The autotransformer in our wall-mounted house stabiliser needs its magnetic core, a ring. It runs day and night at 50 Hz and 1 V a turn, in air of up to 40 °C, so it must stay clear of saturation and lose little.

Insulation, windings and tape go round the ring. Together they add 14 mm to its outside radius, take 21 mm from the radius of its eye, and add 18 mm to each face. The wound ring then stands in a dish 235 mm across inside, round a tube 72 mm in diameter, concentric with it. The cover lies at least 143 mm in front of the dish's floor where leads 8 mm thick must turn down between it and the ring.

Two people hang the complete unit, which must stay under 30 kg. In transport it takes knocks of 10 g. We need 3,000 cores a year.

Flux and the room for the windings decide this ring. I coil it from grain-oriented strip, so the flux follows the rolling direction all the way round and crosses no air gap. The last turn is spot-welded. Coiling strains the steel and raises its losses, so the core is annealed afterwards.

The section is 40 x 80 mm, or 3,200 mm². At 1 V a turn that gives 1/(4.44 x 50 x 0.0032) = 1.41 T, and slightly more for the gaps between the strips. This steel saturates near 2 T, which leaves a margin for high mains.

The eye is 120 mm. Wound, it shrinks to 78 mm and clears the tube by 3 mm. The outside is 200 mm and grows to 228 mm, 3.5 mm clear of the dish all round. The height of 80 mm grows to 116 mm, which leaves 27 mm in front for the leads.

The core weighs 1.61 dm³ x 7.65 = 12.3 kg, the largest single share of the 30 kg, so I keep the section no larger than the flux needs.

The part in FreeCAD (millimetres):

```python
"""Core. z = 0 is the underside of the dish, 3 mm behind its floor, and z points to the cover."""

import FreeCAD as App
import Part
from FreeCAD import Vector

CORE_OD, CORE_ID, CORE_H = 200, 120, 80
WINDING_H = 114
TAPE = 1
SEAT_WALL = 3
TOROID_MID = SEAT_WALL + TAPE + WINDING_H / 2


def ring(outer, inner, high, at=0):
    base = Vector(0, 0, at - high / 2)
    body = Part.makeCylinder(outer / 2, high, base)
    return body.cut(Part.makeCylinder(inner / 2, high, base))


result = ring(CORE_OD, CORE_ID, CORE_H, at=TOROID_MID)
Part.show(result)
```
